- One of four feet under a desk fan of at most 1.3 kg, so about 3 N each at rest.
- It fits a blind hole in the zinc base: 5.0 mm wide at the mouth, 4.6 mm at the bottom, 5 mm deep, in a flat boss 11 mm across.
- The hole's axis is 7 mm from the nearest outer edge of the base, and the foot must not show beyond it.
- The boss face stands 5 mm above the table.
- It must grip a smooth desk, damp the motor's hum, and stay in place when the fan is lifted.
- Indoor use, with household cleaners.
- 200,000 a year.

Grip and damping call for rubber, and a plain round shape suits compression moulding, parted at the shoulder.

The pad is 12.5 mm wide and 5 mm high. It covers the 11 mm boss and stays 0.75 mm inside the base's edge. Its lower edge is rounded to 2.5 mm, which leaves a flat contact 7.5 mm across.

The stem is 5.5 mm wide in a hole that starts at 5.0 mm and narrows, so the rubber is squeezed and holds without glue. A barb would hold harder, but it would be an undercut in the mould. The stem is only 3 mm long in a 5 mm hole, because squeezed rubber keeps its volume and grows longer. A 4.5 mm stem would have 104 mm³, and the hole has only 91 mm³: the stem would fill the hole before the shoulder seats, and the pad would stand about 0.6 mm off the boss. The 3 mm stem has 68 mm³, which fill the hole to a depth of 3.7 mm, and the shoulder seats. A 0.6 mm chamfer starts it into the mouth.

The model, in OpenSCAD:

```openscad
// Foot.

$fn = 96;

SKIRT_Z = 5;
FOOT_D = 12.5;
FOOT_H = SKIRT_Z;
FOOT_STEM_D = 5;
FOOT_STEM_L = 3;  // squeezed, the stem grows to 3.7 in its 5 mm hole
FOOT_FILLET = 2.5;
STEM_CHAMFER = 0.6;

eps = 0.01;

module foot() {
    r = FOOT_D / 2;
    f = FOOT_FILLET;
    rotate_extrude()
        polygon(concat(
            [[0, 0], [0, -FOOT_H]],
            [for (a = [-90 : 360 / $fn : 0])
                [r - f + f * cos(a), -FOOT_H + f + f * sin(a)]],
            [[r, 0]]
        ));
}

module stem() {
    r = FOOT_STEM_D / 2 + 0.25;  // squeezed into its boss
    rotate_extrude()
        polygon([
            [0, -eps],
            [r, -eps],
            [r, FOOT_STEM_L - STEM_CHAMFER],
            [r - STEM_CHAMFER, FOOT_STEM_L],
            [0, FOOT_STEM_L]
        ]);
}

union() {
    foot();
    stem();
}
```
